Hidden in a robot's upper arm, this part joins the hinge's socket to the elbow bracket; the datum is the centre of the arm shell's mouth, with the axis running down. From above comes a 17 mm spigot, 26 mm deep with a 12.4 mm bore, under a body that leans 37° forward and is turned 12° about the axis, anticlockwise seen from above. Square to that turn, its flat sides, 24 mm apart, have M3 threads 10.1 mm behind the axis and 5.7 mm above the mouth, and its front wall dips 8 mm below the mouth, 10.4 mm in front of the axis. The shell is a rounded oval, 40.2 mm inside at the mouth, with its floor 78.8 mm down, where two M3 screws come up 6 mm either side of the axis; a flat lead with a 10 x 4 mm plug comes down the spigot and must leave through the floor 13.5 mm behind the axis. The worst twist is 2.94 N m, and the bending stays below that; 200 a year.

Twist and bending want a closed tube, and the lead wants a hole in it. I print a 22 mm PETG tube, upright with the ears on top. Its 17.2 mm bore slides on the spigot, which takes the bending.

The lead leaves by a window 12.2 mm wide and 16 mm high. An opened tube is weak in twist, so there a sleeve thickens the wall from 2.4 to 3.9 mm and the window's corners have 5 mm radius. I estimate 7 MPa across the layers, still to be tested. The sleeve is flat at the back to let the lead by.

Two ears reach up along the socket's flat sides, with 3.9 mm under their M3 screws. A 1.2 mm lid closes the shell, a tapered plug centres it, and a pocket clears the socket's front wall. The last 12 mm are solid for two threaded inserts, with a slit beside them that grips the lead.

The model, in FreeCAD:

```python
"""Upper core. Origin in the mouth of the shell, z up and y to the back, so the tube lies at negative z. A lid with two ears for the socket, on a tube that ends at the shell's floor."""

import math
import FreeCAD as App
import Part
from FreeCAD import Vector

GAP = 0.2                       # a side round the socket; in all on the spigot's diameter and the window's width
SEAT = 0.1                      # a side, where screws draw the ears onto the socket
LEAD = 0.5                      # lead-in chamfer
WALL = 1.6
ARM_WALL = 1.2
CLEAR = {2: 2.4, 2.2: 2.6, 2.5: 2.9, 3: 3.4, 4: 4.5}
HEAD_ROOM = {2: 4.6, 2.2: 4.8, 3: 6.2}
INSERT_D, INSERT_L = 4, 4       # M3 heat-set insert
TIP_ROOM = 3.5                  # under an insert, for the screw's tip
SLIM_W = 20
LOW_TAIL = 30
LOW_H = 26
PLUG_SLOT = (5.6, 12)                           # a slot that a plug is threaded through
SLIT, SLIT_DEPTH, SLIT_PITCH = 1.4, 5, 3.3      # strain relief: a flat lead 1.6 thick is pressed in edgewise
SOCKET_WALL = 1.8
SOCKET_SKIRT = -LOW_TAIL - 3                    # its front wall and floor run on inside the lid
SPIGOT_D = 17
CRANK_AT, CRANK, TOE = (0, -2, -33), 37, -12    # the arm is cranked forward and toed out under the hinge
UPPER_L, UPPER_FULL = 80.4, 2.6
UPPER_ROWS = [(0, 21.3, 0), (-41, 20.1, 1), (-UPPER_L, 17.6, 2.5)]   # z, half width, y of the middle: the end is set back for the elbow's fold
LID_T, CORE_D, CORE_BORE = 1.2, 22, SPIGOT_D + GAP
CORE_PLUG = (-7, -20)                           # where its plug in the shell's mouth begins to taper, and ends
CORE_FOOT, CORE_WINDOW, WINDOW_R = 12, 16, 5    # solid end for the inserts, the lead's way out and its corners
SLEEVE_D, SLEEVE_LAP = 25, 5                    # the tube is thicker where that window opens it, and so far beyond
EAR_SCREW, EAR_OUT, EAR_SEAT = (9.5, -34.5), 20.5, 4   # y, z under the hinge
EAR_OUTLINE = [(-7, 0.5), (15, 0.5), (15, 9), (9, 15), (3.5, 15)]
YOKE_SCREW = 6
X, Y, Z = Vector(1, 0, 0), Vector(0, 1, 0), Vector(0, 0, 1)

CRANKED = App.Placement(Vector(*CRANK_AT), App.Rotation(X, -CRANK) * App.Rotation(Z, TOE))


def block(xs, ys, zs, r=0, along=Z):
    """A block between three pairs of faces, its edges along one axis rounded."""
    lows, highs = zip(*(sorted(pair) for pair in (xs, ys, zs)))
    solid = Part.makeBox(*(b - a for a, b in zip(lows, highs)), Vector(*lows))
    if r:
        edges = [e for e in solid.Edges
                 if abs((e.Vertexes[1].Point - e.Vertexes[0].Point).dot(along)) > 0.001]
        solid = solid.makeFillet(r, edges)
    return solid


def boss(start, way, d, length):
    return Part.makeCylinder(d / 2, length, Vector(*start), way)


def sink(start, way, d, rim):
    """A 90 degree countersink or lead-in, rim across, on a hole of d."""
    return Part.makeCone(rim / 2, d / 2, (rim - d) / 2, Vector(*start), way)


def insert_hole(start, way):
    return [boss(start, way, INSERT_D, INSERT_L),
            boss(start, way, CLEAR[3], INSERT_L + TIP_ROOM)]


def both(size):
    return -size, size


def about(middle, width):
    return middle - width / 2, middle + width / 2


def oval(half, z, y=0):
    """The full oval section of the upper arm."""
    turns = [2 * math.pi * k / 24 for k in range(24)]
    radii = [half / (abs(math.cos(t)) ** UPPER_FULL + abs(math.sin(t)) ** UPPER_FULL) ** (1 / UPPER_FULL) for t in turns]
    points = [Vector(r * math.sin(t), y + r * math.cos(t), z) for r, t in zip(radii, turns)]
    curve = Part.BSplineCurve()
    curve.interpolate(Points=points, PeriodicFlag=True)
    return Part.Wire([curve.toShape()])


SOCKET_X, SOCKET_Y = SLIM_W / 2 + GAP + SOCKET_WALL, LOW_H / 2 + GAP + SOCKET_WALL

top, end = UPPER_ROWS[0][1], WALL - UPPER_L
plug = top - ARM_WALL - 0.6
link = CRANKED.inverse().toMatrix()
window = (end + CORE_FOOT, end + CORE_FOOT + CORE_WINDOW)

part = Part.Face(oval(top - 0.3, 0)).extrude(Z * LID_T)
part = part.fuse(Part.makeLoft([oval(plug, 0), oval(plug, CORE_PLUG[0]), oval(CORE_D / 2 - 1.5, CORE_PLUG[1])], True, True))

# a sleeve carries the arm's twist past the window; its back is flat, to let the lead by
low, high, step = window[0] - SLEEVE_LAP, window[1] + SLEEVE_LAP, SLEEVE_D - CORE_D
profile = [(0, end), (CORE_D / 2 - LEAD, end), (CORE_D / 2, end + LEAD),
           (CORE_D / 2, low - step), (SLEEVE_D / 2, low), (SLEEVE_D / 2, high), (CORE_D / 2, high + step),
           (CORE_D / 2, -4), (0, -4), (0, end)]
tube = Part.Face(Part.makePolygon([Vector(x, 0, z) for x, z in profile])).revolve(Vector(0, 0, 0), Z, 360)
tube = tube.cut(block(both(SLEEVE_D / 2), (CORE_D / 2 + GAP, SLEEVE_D), (low - step, high + step)))
part = part.fuse(tube).removeSplitter()

for s in both(1):
    outline = [Vector(s * (SOCKET_X + SEAT), y, z) for y, z in EAR_OUTLINE]
    ear = Part.Face(Part.makePolygon(outline + outline[:1])).extrude(X * (s * (EAR_OUT - SOCKET_X - SEAT)))
    ear = ear.makeFillet(1, [e for e in ear.Edges if abs(e.CenterOfMass.x) > EAR_OUT - 0.01])
    part = part.fuse(ear.rotated(Vector(0, 0, 0), Z, -TOE)).removeSplitter()
    part = part.cut(boss((s * EAR_OUT, *EAR_SCREW), X * -s, CLEAR[3], EAR_OUT - SOCKET_X).transformed(link))
    part = part.cut(boss((s * (SOCKET_X + EAR_SEAT), *EAR_SCREW), X * s, HEAD_ROOM[3], 5).transformed(link))

# room for the socket's front wall, its spigot and the lead
part = part.cut(block(both(SOCKET_X + SEAT), (-SOCKET_Y - GAP, 0), (SOCKET_SKIRT - GAP, 0)).transformed(link))
part = part.cut(boss((0, 0, LID_T), Z * -1, CORE_BORE, LID_T - end - CORE_FOOT))
part = part.cut(sink((0, 0, LID_T), Z * -1, CORE_BORE, CORE_BORE + 2 * LEAD))
part = part.cut(block(about(0, PLUG_SLOT[1] + GAP), (0, CORE_D), window, r=WINDOW_R, along=Y))

# a grip for the elbow lead, above the shell's slot
grip = block(both(SLIT_PITCH), (CORE_D / 2 - 1, CORE_D / 2 + SLIT_DEPTH), (end, end + CORE_FOOT / 2), r=0.8)
part = part.fuse(grip).removeSplitter()
part = part.cut(block(both(SLIT / 2), (CORE_D / 2, CORE_D), (end, end + CORE_FOOT / 2)))
for x in both(YOKE_SCREW):
    for hole in insert_hole((x, 0, end), Z):
        part = part.cut(hole)

result = part.removeSplitter()
Part.show(result)
```
